The propeller shaft of a bait boat runs in a grease-filled brass tube, and the grease also keeps the lake out. This part lets a bailiff refill the tube from inside the hull. It also fixes the tube's position along and around its axis.

Heights from the tube's axis:
- Tube: 8.0 mm outside, with a 3 mm grease hole facing up.
- The bed that holds the tube has an upright half-round seat, 12.2 mm across, open forward. Its floor is 7 mm below the axis and its top 7 mm above.
- Closed by an M4 x 6 screw on a 0.8 mm washer, worked from above.
- Tight against grease and water.
- 150 a year.

I make it a short upright post that the tube passes through. Brass turns cleanly and takes soft solder, which fixes it to the brass tube and seals the joint in one go. The cross hole is 8.1 mm, leaving 0.05 mm all round for the solder.

A 12 mm diameter fits the 12.2 mm seat and leaves 1.95 mm of wall beside the tube. The foot ends 6.5 mm below the axis, half a millimetre clear of the seat's floor, so the tube's height is never set by the port.

The top stands 13.5 mm above the axis, 6.5 mm clear of the bed, where a key reaches the plug. The M4 thread is 8 mm deep; the plug uses 5.2 mm of it and cannot bottom. Below, a 3.3 mm bore leads to the grease hole.

CAD program (OpenSCAD, mm):

```openscad
// Grease port.

$fn = 96;

TUBE_D = 8;
PORT_D = 12;
PORT_L = 20;
PORT_FOOT = 6.5;
PORT_BORE = 3.3;
PORT_THREAD = 8;
CHAMFER = 0.5;
eps = 0.01;

module body() {
    rotate_extrude()
        polygon([
            [0, 0],
            [PORT_D / 2, 0],
            [PORT_D / 2, PORT_L - CHAMFER],
            [PORT_D / 2 - CHAMFER, PORT_L],
            [0, PORT_L]
        ]);
}

module port() {
    difference() {
        translate([0, 0, -PORT_FOOT])
            body();
        rotate([90, 0, 0])
            cylinder(h = 2 * PORT_D, r = TUBE_D / 2 + 0.05, center = true);
        cylinder(h = PORT_L, d = PORT_BORE);
        translate([0, 0, PORT_L - PORT_FOOT - PORT_THREAD])
            cylinder(h = PORT_THREAD + eps, r = 2);  // M4
    }
}

port();
```
